Please design the lower half of the knee angle sensor's housing for a powered leg prosthesis. It mounts on the outside of an aluminium knee cheek whose rounded end has a 25 mm radius about the knee axis.

Heights are from the cheek's outer face, on that axis. The cheek has a 16 mm bore, free to 1.5 mm deep. A 4 mm shaft stub comes out of it to 8.5 mm high and turns the sensor. The sensor's board is a 40 mm disc cut to 30 mm vertically, and its underside must be at 3.5 mm. Its two M3 screws are 15 mm in front of and behind the axis. A cap of 47 mm outside diameter lands at 6 mm; its two M3 screws are 19 mm above and below. All four screws thread into the cheek.

Loads are only knocks and screw clamping. Expect dust and sweat. Yearly need: two.

A shallow round tray does the job: 49 mm across, so it stays within the cheek's end, and 6 mm high to meet the cap. The floor is 2 mm and the wall 3 mm, which leaves a 43 mm room round the 40 mm board.

A 15.5 mm spigot, 1.1 mm long, centres the tray in the cheek's bore without reaching its 1.5 mm depth. The hole through it is 6 mm, so the turning stub never touches the plastic.

Two 7 mm pillars hold the board at 3.5 mm. Under the cap's screws, lugs joined to the wall rise the full 6 mm, so tightening the cap presses straight through to the cheek and does not bow the floor. They clear the board's cut edges by 0.5 mm. All four holes are plain 3.4 mm, as the threads are in metal.

With thin walls, pillars and no quantity to pay for a mould, sintered PA12 is the natural choice.

CAD program (CadQuery, mm):

```python
"""Sensor base."""

import cadquery as cq

EDGE = 0.5  # edge break and lead-in
CLEAR = {3: 3.4, 4: 4.5, 5: 5.5, 6: 6.6}
SHAFT_D = 12
BUSH_WALL = 2
SENSOR_D, SENSOR_H, SENSOR_FLOOR, SENSOR_ROOM_D, SENSOR_PILOT_L = 49, 6, 2, 43, 1.1
LID_SCREW_Y = 19
PILLAR_D = 7
BOARD_Z = 3.5
BOARD_SCREW_X = 15
BOARD_HOLE_D = 6
SIDES = (1, -1)

CHEEK_BORE_D = SHAFT_D + 2 * BUSH_WALL
LID_SINKS = [(0, s * LID_SCREW_Y) for s in SIDES]
BOARD_HOLES = [(s * BOARD_SCREW_X, 0) for s in SIDES]

pilot = cq.Workplane("XY").circle(CHEEK_BORE_D / 2 - 0.25).extrude(-SENSOR_PILOT_L)  # centres in the cheek's bore
part = (
    cq.Workplane("XY")
    .circle(SENSOR_D / 2)
    .extrude(SENSOR_H)
    .union(pilot)
    .faces("<Z or >Z")
    .edges()
    .chamfer(EDGE)
)

lugs = (  # lugs under the cap's screws
    cq.Workplane("XY", origin=(0, 0, SENSOR_FLOOR))
    .pushPoints([(0, s * (LID_SCREW_Y + PILLAR_D / 2)) for s in SIDES])
    .slot2D(2 * PILLAR_D, PILLAR_D, 90)
    .extrude(SENSOR_H)
)
room = (
    cq.Workplane("XY", origin=(0, 0, SENSOR_FLOOR))
    .circle(SENSOR_ROOM_D / 2)
    .extrude(SENSOR_H)
    .cut(lugs)
    .edges("|Z")
    .filter(lambda e: abs(e.Center().y) > LID_SCREW_Y + 1)
    .fillet(1)
)
pillars = cq.Workplane("XY").pushPoints(BOARD_HOLES).circle(PILLAR_D / 2).extrude(BOARD_Z)

result = (
    part.cut(room)
    .union(pillars)
    .faces(">Z")
    .workplane(origin=(0, 0, 0))
    .pushPoints(BOARD_HOLES + LID_SINKS)
    .hole(CLEAR[3])
    .pushPoints([(0, 0)])
    .hole(BOARD_HOLE_D)
)
```
